Design the fixed axle for one load wheel of a 1,500 kg warehouse truck; 200 a year are needed. From the inner face of the wheel's hub, two 6209 bearings (45 mm bore, 19 mm wide) begin 5 and 62 mm outward, with a spacer between their inner rings. An M45 × 1.5 nut, 9 mm high, clamps them, and a cap closes the hub at 104 mm. The axle is welded to a steel plate 25 mm thick, whose outer face lies 36 mm inward of the datum and which has a 45.4 mm hole. The wheel presses up with at most 18.4 kN, 57 mm outward, and the truck crosses dock joints all day.

The load acts 93 mm from the plate, so the weld sees 18.4 × 93 = 1,710 N m. At the bearings' own 45 mm diameter that would be 191 MPa beside a weld that is loaded again and again. A collar of 76 mm brings it down to 40 MPa.

From the collar the axle tapers to a 56 mm shoulder, which the first bearing's inner ring rests against. At the shoulder's foot the 45 mm seat carries 18.4 × 52 = 957 N m, or 107 MPa, and a 1 mm fillet eases the step. A relief groove separates seat and thread, and the axle ends at 94.5 mm, inside the cap.

On the other side, a spigot 24 mm long centres the axle in the plate for welding. The part is turned from S355 bar, which welds well and is strong enough without hardening, since sealed bearings do the turning.

The part in CadQuery (millimetres):

```python
"""Stub axle."""

import cadquery as cq

AXLE_COLLAR = 41
AXLE_COLLAR_D = 76
AXLE_FILLET = 1
B6209 = (45, 85, 19)
LOAD_BEARINGS = (5, 62)  # from the hub's inner face


def make_stub_axle():
    """z = 0 is the hub's inner face; the thread is M45 x 1.5. The wide collar keeps the weld's stress low."""
    seat, end, r, collar = LOAD_BEARINGS[0], LOAD_BEARINGS[1] + B6209[2], B6209[0] / 2, AXLE_COLLAR_D / 2
    root = seat - AXLE_COLLAR
    return (
        cq.Workplane("XZ")
        .moveTo(0, root - 24)
        .lineTo(r - 1, root - 24)
        .lineTo(r, root - 23)
        .lineTo(r, root)
        .lineTo(collar, root)
        .lineTo(collar, -12)
        .lineTo(28, -2)
        .lineTo(28, seat)
        .lineTo(r + AXLE_FILLET, seat)
        .tangentArcPoint((r, seat + AXLE_FILLET), relative=False)
        .lineTo(r, end - 3)
        .lineTo(r - 1.5, end - 3)
        .lineTo(r - 1.5, end)
        .lineTo(r, end)
        .lineTo(r, end + 12)
        .lineTo(r - 1.5, end + 13.5)
        .lineTo(0, end + 13.5)
        .close()
        .revolve(360, (0, 0, 0), (0, 1, 0))
    )


result = make_stub_axle()
```
